Oil for a thrust bearing is lifted by a steel disc that dips in the sump. Design the piece that takes it off at the top and hands it to a tube; about 6 l/min is wanted.

Datum: shaft axis, z along the shaft from the housing's middle, y up.

- Disc: radius 150, z −69 to −33, 1,000 rpm. Its top moves toward +x.
- Tube: copper, 16 mm outside, going straight down at x 0, z −88.
- Lid: underside at y 205, with a selected shim of about 1 mm below it. M6 screws come through at z −88 and −70. An M12 bolt end hangs down to y 194.5 at z −42.
- It goes in through a hatch, x ±33, z −101 to 17.

The oil is at 50 to 55 °C. It may touch the disc by accident but must not score it. 30 a year.

The disc's rim runs at 15.7 m/s, so a steel scraper that touched it would score it. I mill this one from CuSn12 bronze, which wears first.

Its sole is bored to a radius of 150.3 mm, 0.3 mm off the disc, with the shim to correct the height. A toe reaches out to x −26, toward the oncoming oil, and starts as a thin edge, so that the oil climbs it instead of piling up in front.

Behind the toe a pocket of 62 × 25 mm, 23 mm deep, catches the oil. A 3 mm wall closes its back. Its floor is at y 158, and a 16.1 mm hole there takes the tube, to be soldered in beside the disc. A hole of exactly the tube's 16 mm would leave the solder no gap; the extra 0.1 mm gives it 0.05 mm all round to run into.

The block is 66 mm long, from z −99 to −33, and reaches over both disc and tube while still passing the hatch. Its top has two M6 threads and a 13 mm hole that clears the bolt end.

CAD program (FreeCAD, mm):

```python
"""Oil scraper."""

import math
import FreeCAD as App
import Part
from FreeCAD import Vector

THRUST = dict(half=142, lid=-42, top=204)
OIL_DISC_R = 150
SCRAPER_Z, SCRAPER_L, SCRAPER_W, SCRAPER_GAP, SCRAPER_POCKET, SCRAPER_CORNER = -66, 66, 26, 0.3, (62, 25, 23), 6.5
SCRAPER_SHIM = 1
OIL_TUBE_Z, OIL_TUBE = -88, (16, 1, 90)
GASKET_T = 1
PITCH = {6: 1}


def drill(shape, d, depth, at):
    """Holes down along -Y from the points."""
    return shape.cut([Part.makeCylinder(d / 2, depth, point, Vector(0, -1, 0)) for point in at])


def tap(shape, d, depth, at):
    """Blind threads, with the core hole two pitches deeper."""
    shape = drill(shape, d, depth, at)
    return drill(shape, d - PITCH[d], depth + 2 * PITCH[d], at)


SCRAPER_SCREWS = [OIL_TUBE_Z, OIL_TUBE_Z + 18]
SCRAPER_FLOOR = OIL_DISC_R + 8

half, top, sole, (length, height, depth) = SCRAPER_W / 2, THRUST["top"] + GASKET_T - SCRAPER_SHIM, OIL_DISC_R + SCRAPER_GAP, SCRAPER_POCKET
toe = math.sqrt(sole**2 - SCRAPER_W**2)

corners = [(-SCRAPER_W, toe - 1), (half, toe - 1), (half, top), (-half, top), (-half, SCRAPER_FLOOR - 3), (-SCRAPER_W, toe + 0.5)]
points = [Vector(x, y, SCRAPER_Z - SCRAPER_L / 2) for x, y in corners]
scraper = Part.Face(Part.makePolygon(points + points[:1])).extrude(Vector(0, 0, SCRAPER_L))
inner = Vector(-half, SCRAPER_FLOOR - 3, SCRAPER_Z)
scraper = scraper.makeFillet(11, [e for e in scraper.Edges if e.CenterOfMass.distanceToPoint(inner) < 0.01])

scraper = scraper.cut(Part.makeCylinder(sole, THRUST["half"], Vector(0, 0, -THRUST["half"])))

pocket = Part.makeBox(half + depth, height, length, Vector(-2 * half, SCRAPER_FLOOR, SCRAPER_Z - length / 2))
pocket = pocket.makeFillet(SCRAPER_CORNER, [e for e in pocket.Edges if e.BoundBox.XLength > 1])
scraper = scraper.cut(pocket)

scraper = drill(scraper, OIL_TUBE[0] + 0.1, 18, [Vector(0, sole + 16, OIL_TUBE_Z)])  # with a gap for the solder
scraper = drill(scraper, 13, 12, [Vector(0, THRUST["top"] + GASKET_T, THRUST["lid"])])  # clears the eye bolt
scraper = tap(scraper, 6, 12, [Vector(0, top, z) for z in SCRAPER_SCREWS])

result = scraper
Part.show(result)
```
